This is the first link of a powered artificial finger, between the hand's lug and the outer link. From the base pin's middle, z runs to the fingertip and y to the back. The lug is 5 mm thick, of 5.5 mm radius, with a stop flat at z = 5.8, y = 5 to 8.6. On it this link folds 90° toward the palm, over the hand's top face, which lies 8.5 mm below the pin and, at the link's middle, ends 8.5 mm to the pin's palm side. A parallel pin at z = 43 carries the outer link, which has a 5.6 mm slot with its roof 5.6 mm above that pin and folds 90° toward the palm. Both pins are 3 mm steel, each with one end knurled to 3.2 mm to grip its fork. A 0.8 mm closing line passes them at 5.1 and 2.9 mm on the palm side; a 0.7 mm opening line passes at 5.1 and 4.5 mm behind. The opening line carries a 15 mm M2 sleeve with a flat tail, whose 3 x 5 mm nut presses a 3.2 x 6.5 mm spring onto this link. A 25 N push acts backward at z = 92.5. Width limit 22 mm; dry use; one a year.

The push bends the upper tongue with 25 N × 57.5 mm = 1.44 N m at its root. A root of 5 x 10 mm has 83 mm³, which gives 17 MPa, and somewhat more beside the line grooves. Printed PLA bears about 45 MPa along its layers but 25 across, so the link is printed on its side and the tongue lies flat. A 1.2 mm radius eases its root on the palm side.

A flat heel on the tongue meets the outer link's roof when the finger is straight. The lower fork is 12 mm wide with a 6 mm gap, so rough supported faces still clear the lug. Pins are tight in the fork and free in the tongue's 3.1 mm hole.

The barrel's top slopes toward the palm to let the outer link fold. Inside, a 6.2 mm web between two open pockets carries the lines. The spring sits in a 3.7 mm bore, and a slot below it keeps the sleeve from turning.

The part in FreeCAD (millimetres):

```python
"""Ring proximal."""

import math

import FreeCAD as App
import Part
from FreeCAD import Vector


class RING:
    proximal = 43  # pin to pin
    neck = 8  # top of the barrel to the middle pin
    scoop = 4.5  # how far the barrel's top falls toward the palm


class BASE:
    r = 5.5  # of the tongue
    roof = 5.8  # of the fork, above the pin
    heel = (5, 8.6)  # y: the flat that the roof stops on
    open_arm = 5.1  # of the opening line
    mouth = -3  # y: where the closing line enters the fork's roof


class MIDDLE:
    r = 5  # of the tongue
    roof = 5.6  # of the fork, above the pin
    heel = (2.6, 6.2)  # y: the flat that the roof stops on
    back = (5, -3, 0)  # y of the tongue's back at its foot, and z from and to which it leans out to the heel
    close_arm = 2.9  # arms of the two lines, which run on drums in the tongue's middle plane
    open_arm = 4.5
    eye = (-1.5, -4.7)  # y, z: where the closing line comes out of the tongue's foot


class STOP_SPRING:  # 1.9 N at rest, 14 N with the hand flat
    d = 3.2  # outside
    fitted = 6.5


FINGER_W = 18.6
SHELL_ROUND = 0.6
BARREL_START, BARREL_WALL, BARREL_FLOOR, WEB_WALL = 7, 2.2, 4, 1.25
BARREL_ROWS = [(0, 18.2, 17.4, 0.7), (0.4, FINGER_W, 19, 0), (1, 17.8, 18.6, 0.2)]  # share of its length, width, depth, shift to the back
CREST_R, CREST_H = 0.9, 0.3  # the ridge down the barrel's palm side
NICK_R, NICK_H = 1.4, 1.2  # in the barrel's upper edge
ARCH_R, ARCH_H = 5, 1.8  # in the barrel's lower edge, behind the fork
TONGUE_T = 5
HEEL_R = 0.5
ROOT_R = 2
PALM_ROOT_R = 1.2  # the tongue's root is rounded on the palm side, which a backward push on the fingertip stretches
SIDE_PLAY, BASE_SIDE_PLAY = 0.3, 0.5  # at each side of a base hinge, one face is printed on supports
BASE_FORK_GAP = TONGUE_T + 2 * BASE_SIDE_PLAY
BASE_FORK_W = 12
CHEEK_BLEND = 2  # from the barrel into the fork's cheeks
PIN_D, PIN_FREE = 3, 3.1  # steel pins, free in the tongue
LINE_D = 0.8
LINE_BORE = 1.6
LINE_GROOVE = 1.4
LINE_SIDES = (-LINE_D / 2, LINE_BORE - LINE_D / 2)  # the walls of the closing line's way, from its middle
GUIDE_R = 2.5  # every lip that the closing line runs over
STOP_Y, STOP_LEAN, POCKET_PLAY = 6.4, 6, 0.25  # the opening line's stop is sunk in the barrel's top, and leans back past the heel
STOP_NUT_L = 5
STOP_SLOT = (2.4, 21)


def line(*points):
    """A polyline through points given by y and z."""
    return Part.makePolygon([Vector(0, y, z) for y, z in points])


def arc(centre, r, start, end):
    """An arc in the YZ plane, between two angles from the y axis."""
    angles = [math.radians(a) for a in (start, (start + end) / 2, end)]
    return Part.Arc(*[Vector(0, centre[0] + r * math.cos(a), centre[1] + r * math.sin(a)) for a in angles]).toShape()


def plate(outline, thickness):
    """A closed outline in the YZ plane, extruded by half the thickness to each side."""
    face = Part.Face(Part.Wire(outline))
    face.translate(Vector(-thickness / 2, 0, 0))
    return face.extrude(Vector(thickness, 0, 0))


def cross_rod(r, length):
    """A cylinder along x, centred on the origin."""
    return Part.makeCylinder(r, length, Vector(-length / 2, 0, 0), Vector(1, 0, 0))


def ellipse(width, depth, shift, z):
    """A level ellipse that starts at the end of its major axis."""
    centre = Vector(0, shift, z)
    if width >= depth:
        major, minor = Vector(width / 2, 0, 0), Vector(0, depth / 2, 0)
    else:
        major, minor = Vector(0, depth / 2, 0), Vector(-width / 2, 0, 0)
    return Part.Wire(Part.Ellipse(centre + major, centre + minor, centre).toShape())


def tongue(hinge, foot):
    """The male half of a hinge, about its pin. The flat of its heel lies against the fork's roof when the joint is straight."""
    r, roof, (toe, heel), (back, low, high) = hinge.r, hinge.roof, hinge.heel, hinge.back
    part = plate([
        arc((0, 0), r, 180, 90),
        line((0, r), (toe - 2 * (roof - r), r), (toe, roof), (heel - HEEL_R, roof)),
        arc((heel - HEEL_R, roof - HEEL_R), HEEL_R, 90, 0),
        line((heel, roof - HEEL_R), (heel, high), (back, low), (back, -foot), (-r, -foot), (-r, 0)),
    ], TONGUE_T)
    part = part.makeChamfer(0.3, [e for e in part.Edges if abs(e.CenterOfMass.x) > 1 and e.CenterOfMass.z > -foot + 0.1])
    return part.cut(cross_rod(PIN_FREE / 2, TONGUE_T))


def palm_root(hinge, fall=0):
    """The round between a tongue's palm side and the face that it stands on, which meets it at z = 0 and falls away by an angle."""
    y, z = -hinge.r - PALM_ROOT_R, PALM_ROOT_R * math.tan(math.radians(45 - fall / 2))
    toe = (y + PALM_ROOT_R * math.sin(math.radians(fall)), z - PALM_ROOT_R * math.cos(math.radians(fall)))
    return plate([
        arc((y, z), PALM_ROOT_R, 0, fall - 90),
        line(toe, (toe[0], -ROOT_R), (PALM_ROOT_R - hinge.r, -ROOT_R), (PALM_ROOT_R - hinge.r, z), (-hinge.r, z)),
    ], TONGUE_T)


def tongue_ways(hinge, foot, room, lead=0.1):
    """What the lines take out of a tongue's middle plane: each runs round its drum, the closing line after a lead-in and a lip,
    the opening line with room behind it."""
    (y, z), (front, back), far, root = hinge.eye, LINE_SIDES, 2 * hinge.r, hinge.open_arm - LINE_D / 2
    lip = y + front - GUIDE_R
    closing = plate([
        line((y + front, z), (y + front, z - lead), (y + back, z - lead), (y + back, z + hinge.close_arm),
             (0, 0), (0, far), (-far, far), (-far, z + GUIDE_R), (lip, z + GUIDE_R)),
        arc((lip, z), GUIDE_R, 90, 0),
    ], LINE_GROOVE)
    closing = closing.cut(cross_rod(hinge.close_arm - LINE_D / 2, FINGER_W))
    opening = plate([
        line((root, 0), (root, -foot), (root + room, -foot), (root + room, far), (0, far), (0, root)),
        arc((0, 0), root, 90, 0),
    ], LINE_GROOVE)
    return closing.fuse(opening).removeSplitter()


def roof_mouth(hinge):
    """The closing line's way into a fork's roof, over a rounded lip."""
    y, z = hinge.mouth + LINE_SIDES[0] - GUIDE_R, hinge.roof + GUIDE_R
    back, low = y + GUIDE_R + LINE_BORE, hinge.roof - 1
    return plate([
        line((y, z - GUIDE_R), (y, low), (back, low), (back, z), (y + GUIDE_R, z)),
        arc((y, z), GUIDE_R, 0, -90),
    ], LINE_GROOVE)


def line_way(start, end):
    """The closing line's straight way up through a link; start and end lie on the line's middle."""
    corner = start + Vector(-LINE_GROOVE / 2, LINE_SIDES[0], 0)
    return Part.makePlane(LINE_GROOVE, LINE_BORE, corner).extrude(end - start)


def base_fork():
    """Two cheeks that blend into the barrel; the roof between them runs back over the heel."""
    side, (_, width, depth, shift) = BASE_FORK_W / 2, BARREL_ROWS[0]
    half, reach, low = side + CHEEK_BLEND, BASE.r - 1.5, BARREL_START - CHEEK_BLEND
    fork = Part.makeBox(2 * half, 2 * reach, CHEEK_BLEND + 1, Vector(-half, -reach, low))
    fork = fork.cut([Part.makeCylinder(CHEEK_BLEND, FINGER_W, Vector(x, -FINGER_W / 2, low), Vector(0, 1, 0)) for x in (-half, half)])
    fork = fork.common(Part.Face(ellipse(width - 2, depth - 2, shift, 0)).extrude(Vector(0, 0, FINGER_W)))

    cheeks = plate([
        arc((0, 0), BASE.r, 180, 360),
        line((BASE.r, 0), (BASE.r, BARREL_START + 1), (-BASE.r, BARREL_START + 1), (-BASE.r, 0)),
    ], BASE_FORK_W)
    cheeks = cheeks.makeFillet(1, [e for e in cheeks.Edges if abs(e.CenterOfMass.x) > 1 and e.CenterOfMass.z < BARREL_START])
    fork = fork.fuse(cheeks).removeSplitter()

    fork = fork.cut(Part.makeBox(BASE_FORK_GAP, FINGER_W, FINGER_W, Vector(-BASE_FORK_GAP / 2, -FINGER_W / 2, BASE.roof - FINGER_W)))
    roof = Part.makeBox(BASE_FORK_GAP, BASE.heel[1] - SIDE_PLAY, BARREL_FLOOR, Vector(-BASE_FORK_GAP / 2, 0, BASE.roof))
    return fork.fuse(roof).removeSplitter()


def barrel_pocket(top):
    """The hollow at one side of the barrel's web."""
    _, width, depth, _ = BARREL_ROWS[-1]
    a, b, z = width / 2 - BARREL_WALL, depth / 2 - BARREL_WALL, BARREL_START + BARREL_FLOOR
    web = STOP_SPRING.d / 2 + POCKET_PLAY + WEB_WALL
    # the angle on the ellipse at which the corner's round touches it
    t = math.pi / 4
    for _ in range(30):
        normal = Vector(math.cos(t) / a, math.sin(t) / b, 0).normalize()
        t = math.acos((web + SHELL_ROUND * (1 + normal.x)) / a)
    touch = Vector(a * math.cos(t), b * math.sin(t), z)
    centre = touch - normal * SHELL_ROUND
    middle = centre + (normal - Vector(1, 0, 0)).normalize() * SHELL_ROUND
    upper = [touch, middle, centre - Vector(SHELL_ROUND, 0, 0)]
    lower = [Vector(p.x, -p.y, p.z) for p in reversed(upper)]
    wall = Part.Ellipse(Vector(0, -b, z), Vector(a, 0, z), Vector(0, 0, z))
    outline = Part.Wire([
        wall.toShape(math.pi / 2 - t, math.pi / 2 + t),
        Part.Arc(*upper).toShape(),
        Part.LineSegment(upper[-1], lower[0]).toShape(),
        Part.Arc(*lower).toShape(),
    ])
    return Part.Face(outline).extrude(Vector(0, 0, top))


finger = RING

top, fork = finger.proximal - finger.neck, base_fork()
slope = (finger.scoop + 1) / (FINGER_W / 2 + 1)  # of the barrel's top, toward the palm

rows = [ellipse(width, depth, shift, BARREL_START + share * (top - BARREL_START)) for share, width, depth, shift in BARREL_ROWS]
link = Part.makeLoft(rows, True, False, False, 8)
link = link.makeFillet(0.8, [e for e in link.Edges if min(abs(e.CenterOfMass.z - z) for z in (BARREL_START, top)) < 0.01])

crest = [Vector(0, shift - depth / 2 + CREST_R - CREST_H, BARREL_START + 1 + share * (top - BARREL_START - 2)) for share, _, depth, shift in BARREL_ROWS]
path = Part.Arc(*crest).toShape()
profile = Part.Wire(Part.makeCircle(CREST_R, crest[0], path.tangentAt(path.FirstParameter)))
link = link.fuse(Part.Wire(path).makePipeShell([profile], True, False)).removeSplitter()

link = link.cut(Part.makeCylinder(ARCH_R, FINGER_W, Vector(0, BASE.r, BARREL_START + ARCH_H - ARCH_R), Vector(0, 1, 0)))

# room for the outer link to fold
palm = -FINGER_W / 2 - 1
link = link.cut(plate([line((0, top + 1), (palm, top + 1), (palm, top - finger.scoop), (0, top + 1))], 2 * FINGER_W))

pocket = barrel_pocket(top)
link = link.cut([pocket, pocket.mirror(Vector(0, 0, 0), Vector(1, 0, 0))])
link = link.cut([
    Part.makeCylinder(NICK_R, FINGER_W, Vector(0, STOP_Y, top + NICK_R - NICK_H), Vector(0, 1, 0)),
    Part.makeCylinder(NICK_R, FINGER_W, Vector(0, -STOP_Y, top - finger.scoop + NICK_R - NICK_H / 2), Vector(0, -1, 0)),
])

link = link.fuse(fork).removeSplitter()
root = palm_root(MIDDLE, math.degrees(math.atan(slope)))
link = link.fuse(root.translated(Vector(0, 0, top + 1 - slope * MIDDLE.r))).removeSplitter()
pin = Vector(0, 0, finger.proximal)
link = link.fuse(tongue(MIDDLE, finger.neck + finger.scoop).translated(pin)).removeSplitter()
link = link.cut(tongue_ways(MIDDLE, finger.neck, MIDDLE.r).translated(pin))

link = link.cut(roof_mouth(BASE))
link = link.cut(line_way(Vector(0, BASE.mouth, BASE.roof + GUIDE_R), Vector(0, MIDDLE.eye[0], finger.proximal + MIDDLE.eye[1] - 0.1)))

# the mouth of the line stop's pocket
stop_seat = App.Placement(Vector(0, STOP_Y, top), App.Rotation(Vector(1, 0, 0), -STOP_LEAN))
start = Vector(0, BASE.open_arm, BASE.roof - 1)
way = stop_seat.multVec(Vector(0, SIDE_PLAY, 1 - STOP_SLOT[1])) - start
link = link.cut(Part.makeCylinder(LINE_BORE / 2, way.Length, start, way))

stop_l = STOP_NUT_L + STOP_SPRING.fitted
stop_pocket = Part.makeCylinder(STOP_SPRING.d / 2 + POCKET_PLAY, 2 * stop_l, Vector(0, 0, -stop_l))
stop_slot = Part.makeBox(LINE_GROOVE, *STOP_SLOT, Vector(-LINE_GROOVE / 2, -STOP_SLOT[0] / 2, -STOP_SLOT[1]))
for tool in (stop_pocket, stop_slot):
    link = link.cut(tool.transformed(stop_seat.toMatrix()))

link = link.cut(cross_rod(PIN_D / 2, FINGER_W))

result = link.removeSplitter()
Part.show(result)
```
